Please design the piston for a double-acting air cylinder of 150 mm bore and 124 mm stroke, at up to 6 bar. It drives a valve stem.

Datum is the piston's underside. The stem enters from below: 31.95 mm in diameter up to 10 mm above the datum, then an M16 × 2 thread up to 44 mm. The piston is screwed along this thread at assembly to set where it lands, up to 2 mm further down. It is then held still while an M16 jam nut, 8 mm high, is tightened on top. No air may pass along the stem.

It lands below on a collar 56 mm across, and above on a 110 mm face with a 40 mm recess. Room between the two is 156 mm. Reed switches outside the bore look for a magnet 26.5 mm above the datum. Production is 50 a year.

With a 156 mm room and a 124 mm stroke, the piston is 32 mm thick. It is turned from 6061-T6 and hard anodised, which is light and wears well.

Metal must not touch the bore, so the body is 149.4 mm and runs on a PTFE band in an 8 mm groove near the underside. Above it come a 6 mm groove for a 5.3 mm O-ring and a 5 mm groove for a ring magnet, centred at 26.5 mm for the switches.

The stem enters a 32 mm socket, 12 mm deep. That is 2 mm deeper than the shaft reaches, so the piston can be screwed down to its landing. The thread fills the other 20 mm. An O-ring groove in the socket stops air from leaking along the thread.

Two 8 mm holes, 70 mm apart in the top, take a pin wrench that holds the piston while the nut is jammed.

The model, in build123d:

```python
"""Piston."""

from build123d import *

THIN_GROOVE = 4.5
GROOVE = 6
PISTON_BORE = 150
STEM_D = 32
STEM_THREAD = 16
STEM_GROOVE_D = 38
PISTON_GROOVE_D = 140.8
PISTON_D, PISTON_T, SOCKET_H, PISTON_SEAL_Z, HUB_SEAL_Z = 149.4, 32, 12, 17.5, 5
SPANNER_D = 8
SPANNER_SPAN = 70
BAND_D, BAND_Z, BAND_W, MAGNET_Z, MAGNET_W = 146.9, 3, 8, 24, 5
UP = (Align.CENTER, Align.CENTER, Align.MIN)
DOWN = (Align.CENTER, Align.CENTER, Align.MAX)


def tube(outer, inner, z, height):
    with BuildPart() as p:
        with BuildSketch(Plane.XY.offset(z)):
            Circle(outer / 2)
            Circle(inner / 2, mode=Mode.SUBTRACT)
        extrude(amount=height)
    return p.part


def groove(outer, inner, middle, width):
    add(tube(outer, inner, middle - width / 2, width), mode=Mode.SUBTRACT)


def blind(d, depth):
    Cylinder(d / 2, depth, align=DOWN, mode=Mode.SUBTRACT)


def rim(p, d, *heights):
    """The round edges of one diameter at the given heights."""
    return [e for e in p.edges().filter_by(GeomType.CIRCLE)
            if abs(2 * e.radius - d) < 0.001 and any(abs(e.arc_center.Z - z) < 0.001 for z in heights)]


with BuildPart() as p:
    add(tube(PISTON_D, STEM_THREAD, 0, PISTON_T))
    Cylinder(STEM_D / 2, SOCKET_H, align=UP, mode=Mode.SUBTRACT)
    chamfer(rim(p, PISTON_D, 0, PISTON_T), 0.5)
    groove(STEM_GROOVE_D, STEM_D, HUB_SEAL_Z, THIN_GROOVE)
    groove(PISTON_BORE, BAND_D, BAND_Z + BAND_W / 2, BAND_W)
    groove(PISTON_BORE, PISTON_GROOVE_D, PISTON_SEAL_Z, GROOVE)
    groove(PISTON_BORE, PISTON_GROOVE_D, MAGNET_Z + MAGNET_W / 2, MAGNET_W)
    with Locations((0, 0, PISTON_T)), GridLocations(SPANNER_SPAN, 0, 2, 1):  # for a pin wrench
        blind(SPANNER_D, SPANNER_D)

result = p.part
```
